The rear of a 35 kV connector needs closing with solid insulation: 26 kV in service, 200 kV in an impulse. Positions are in mm behind the lug's centre.

- Rubber socket: 44.8 across at 12, growing evenly to 53.3 at 89. The joint must be free of air and water.
- A washer, 32 across, ends at 10.8; a 24 mm hexagon nut ends at 25.6.
- Two brass parts are held in the plug. The live one, 28 across, is tapped M16 and runs from the nut to 58.6. The outer one starts at 70, has a shoulder 30 across at 86.5, and ends in a 24 mm hexagon at 96.5.
- A fitter's socket, 34 across, turns that hexagon with 40 N m. Later a cap lies at 97, and its cup, 31 across, slips 10 deep over the hexagon.

The plug is taken out and refitted at inspections. 20,000 a year.

The rubber supplies the squeeze, so the plug has to be rigid, and it must enclose both brass parts without voids. Cast epoxy does this, gelled under pressure round the brass.

The plug runs from 12 to 97 mm and tapers from 46.3 to 55.7 mm across. That is 1.5 mm more than the socket all along. The taper is also the draft: the casting leaves the mould along its axis, so no seam crosses the joint.

In front it clears the washer by 1.2 mm. A pocket of 14.5 mm radius takes the nut, whose corners reach 13.9, and lets the live brass seat on it. Between the brass parts lie 11.4 mm of resin.

At the rear a well, 37 mm across and 10.5 deep, admits the 34 mm socket and later the cap's cup. Its floor is flush with the outer part's shoulder, so the mould's core can shut on brass there. The front edge is rounded to 3 mm to enter the rubber.

CAD program (build123d, mm):

```python
"""Insulating plug; z runs to the rear from its front face, which lies 12 mm behind the lug's centre."""

from build123d import *

CONE_TIP_R, CONE_FOOT_R, CONE_L = 23, 28, 90
CONTACT_PROUD = 1.5
PAD_Z = 8
TIP_X = PAD_Z + CONTACT_PROUD
REAR_X = -97
LEAD_IN = 3
HEX_AF, HEX_CHAMFER, NUT_H = 24, 1.2, 14.8  # nut and plug take one spanner
WASHER_T = 2.8
WASHER_X = -PAD_Z
NUT_X = WASHER_X - WASHER_T
INSERT_X = NUT_X - NUT_H
PLUG_X, POCKET_R, WELL_R, WELL_DEPTH = -12, 14.5, 18.5, 10.5
KNURL_L, RAMP_L = 9, 2  # both knurls are drawn plain
INSERT_KNURL_R, INSERT_R, INSERT_L, INSERT_DOME = 13, 14, 33, 8
HEAD_KNURL_R, HEAD_R, HEAD_L, HEAD_DOME = 15, 16, 26.5, 5
HEX_R, HEX_L = 13.5, 10  # the hexagon's corners are turned, and centre the head in the mould
HEAD_X = REAR_X + WELL_DEPTH - HEX_L  # its shoulder is flush with the floor of the well


def cone_r(x):
    """Radius of the plug's taper at x, which is 0 at the lug's centre and negative behind it."""
    return CONE_TIP_R + (CONE_FOOT_R - CONE_TIP_R) * (abs(x) - TIP_X) / CONE_L


def profile(*corners, on=Plane.XY):
    """A sketch through its corners; a third number is the radius of that corner."""
    with BuildSketch() as sketch:
        Polygon(*[corner[:2] for corner in corners], align=None)
        for a, b, *radius in corners:
            if radius:
                fillet(sketch.vertices().sort_by_distance((a, b, 0))[0], radius[0])
    return on * sketch.sketch


def anchor(knurl, bulb, length, dome):
    """What is cast into the plug: a knurled shank that takes the torque, and a round bulb that the resin holds both ways."""
    with BuildPart() as part:
        revolve(profile((0, 0), (knurl, 0), (knurl, KNURL_L), (bulb, KNURL_L + RAMP_L), (bulb, length, dome), (0, length), on=Plane.XZ))
    return part.part


def insert_form():
    return anchor(INSERT_KNURL_R, INSERT_R, INSERT_L, INSERT_DOME)


def make_plug_head():  # spanner head and test point; the mould's core shuts on its shoulder
    with BuildPart() as part:
        with BuildSketch():
            RegularPolygon(HEX_AF / 2, 6, major_radius=False)
        extrude(amount=HEX_L)
        revolve(profile(
            (0, 0), (HEX_R - HEX_CHAMFER, 0), (HEX_R, HEX_CHAMFER), (HEX_R, HEX_L), (0, HEX_L), on=Plane.XZ), mode=Mode.INTERSECT)
        with Locations((0, 0, HEX_L)):
            add(anchor(HEAD_KNURL_R, HEAD_R, HEAD_L - HEX_L, HEAD_DOME))
    return part.part


INSERT_IN_PLUG = Pos(0, 0, PLUG_X - INSERT_X)
HEAD_IN_PLUG = Pos(0, 0, PLUG_X - HEAD_X) * Rot(180, 0, 0)

length, pocket = PLUG_X - REAR_X, PLUG_X - INSERT_X
with BuildPart() as part:
    revolve(profile(
        (0, pocket), (POCKET_R, pocket), (POCKET_R + 0.5, 0, 1), (cone_r(PLUG_X), 0, LEAD_IN), (cone_r(REAR_X), length),
        (WELL_R + 0.5, length, 1), (WELL_R, length - WELL_DEPTH, 1), (0, length - WELL_DEPTH), on=Plane.XZ))
    add([INSERT_IN_PLUG * insert_form(), HEAD_IN_PLUG * make_plug_head()], mode=Mode.SUBTRACT)

result = part.part
```
